- Links the two steering arms of a toy car and takes the servo's push.
- Datum: midway between the arms' pivots; x sideways, y rearward.
- At x = ±54 a hexagon shaft, 3.14 mm across flats, stands upright. It turns in the arm above and must be tight here, yet go in by hand.
- The arms' undersides run 0.2 mm above the bar.
- The servo's drive peg comes from above at x = 0: 3.82 mm across, tapering to 3.2, reaching 2.8 mm down. Over its normal travel it moves from y = 4.5 to 2.0; if the servo overruns to 60°, to y = -2.6. It must not jam on the way.
- It pushes sideways with up to 15 N, either way.
- At normal full lock the servo's case is 14 mm ahead of the datum line.
- 50,000 a year.

The drive peg swings on a shorter arc than the bar, so a round hole would bind. I give it a slot 4.0 wide whose end centres lie at y = -2.6 and 4.8, which covers the whole path with 0.18 mm of side play.

That slot is longer than an 11 mm strip can hold with sound walls. An eye with 2.2 mm round the slot therefore bulges out of the strip, to y = -6.8 in front and 9.0 behind. In front it keeps 7 mm from the servo at normal lock.

The shafts' bores are hexagons of 3.24 with three crush ribs standing in to 3.05. A 3.14 shaft slides in by hand and squeezes the ribs, so it can't turn here and turns in the arm instead.

The bar is 3 mm thick, so the peg's 2.8 stays within it. It is moulded in ABS, with faces sunk 0.5 mm. Sixteen ordinary 3.8 sockets fill the rest of the length.

The model, in build123d:

```python
"""Tie bar. A strip with a slotted eye for the drive peg and hexagon holes for its two shafts."""

from build123d import *

PITCH = 6
SOCKET, RING = 3.8, 5.6
STRIP_T, STRIP_W, STRIP_END, STRIP_R, STRIP_RIM, STRIP_RECESS = 3, 11, 4, 1.2, 1.1, 0.5
RUNNING_HOLE = 4.0
HEX_BORE = 3.24
HEX_GRIP, HEX_RIB_W, HEX_RIB_L = 3.05, 0.5, 1.4  # three crush ribs in a bore hold the shaft with some 30 N
KINGPIN_X = 54
SLOT_Y, SLOT_TRAVEL, SLOT_EYE = 1.1, 7.4, 2.2  # the tie bar's slot lets the servo turn 60 degrees each way


def row(count):
    """The places of so many holes on the grid, about their middle."""
    return [(k - (count - 1) / 2) * PITCH for k in range(count)]


def strip(count, bosses=None):
    """A flat strip without its holes: a rim and rings stand round a shallow recess in each face."""
    length = 2 * (row(count)[-1] + STRIP_END)
    with BuildPart() as part:
        with BuildSketch():
            RectangleRounded(length, STRIP_W, STRIP_R)
        extrude(amount=STRIP_T / 2, both=True)
        with Locations((0, 0, STRIP_T / 2), (0, 0, -STRIP_T / 2)):
            Box(length - 2 * STRIP_RIM, STRIP_W - 2 * STRIP_RIM, 2 * STRIP_RECESS, mode=Mode.SUBTRACT)
        with Locations(*[(x, 0) for x in bosses or row(count)]):
            Cylinder(RING / 2, STRIP_T)
    return part.part


def hex_core(length):
    """A hexagon bore along Z, about z = 0, less its three ramped crush ribs."""
    crest, foot = HEX_GRIP / 2, HEX_BORE / 2 + HEX_RIB_W / 4
    with BuildPart() as rib:
        with BuildSketch(Plane.XZ):
            Polygon((crest, -HEX_RIB_L / 2), (foot, -HEX_RIB_L), (foot, HEX_RIB_L), (crest, HEX_RIB_L / 2), align=None)
        extrude(amount=HEX_RIB_W / 2, both=True)
    with BuildPart() as part:
        with BuildSketch():
            RegularPolygon(HEX_BORE / 2, 6, major_radius=False)
        extrude(amount=length / 2, both=True)
        with PolarLocations(0, 3, 90):
            add(rib.part, mode=Mode.SUBTRACT)
    return part.part


with BuildPart() as part:
    add(strip(21, [x for x in row(21) if abs(x) > PITCH]))
    with BuildSketch():
        with Locations((0, SLOT_Y)):
            SlotCenterToCenter(SLOT_TRAVEL, RUNNING_HOLE + 2 * SLOT_EYE, rotation=90)
    extrude(amount=STRIP_T / 2, both=True)
    with BuildSketch():
        with Locations((0, SLOT_Y)):
            SlotCenterToCenter(SLOT_TRAVEL, RUNNING_HOLE, rotation=90)
    extrude(amount=STRIP_T, both=True, mode=Mode.SUBTRACT)
    with Locations((KINGPIN_X, 0), (-KINGPIN_X, 0)):
        add(hex_core(2 * STRIP_T), mode=Mode.SUBTRACT)
    with Locations(*[(x, 0) for x in row(21) if PITCH < abs(x) != KINGPIN_X]):
        Hole(SOCKET / 2)

result = part.part
```
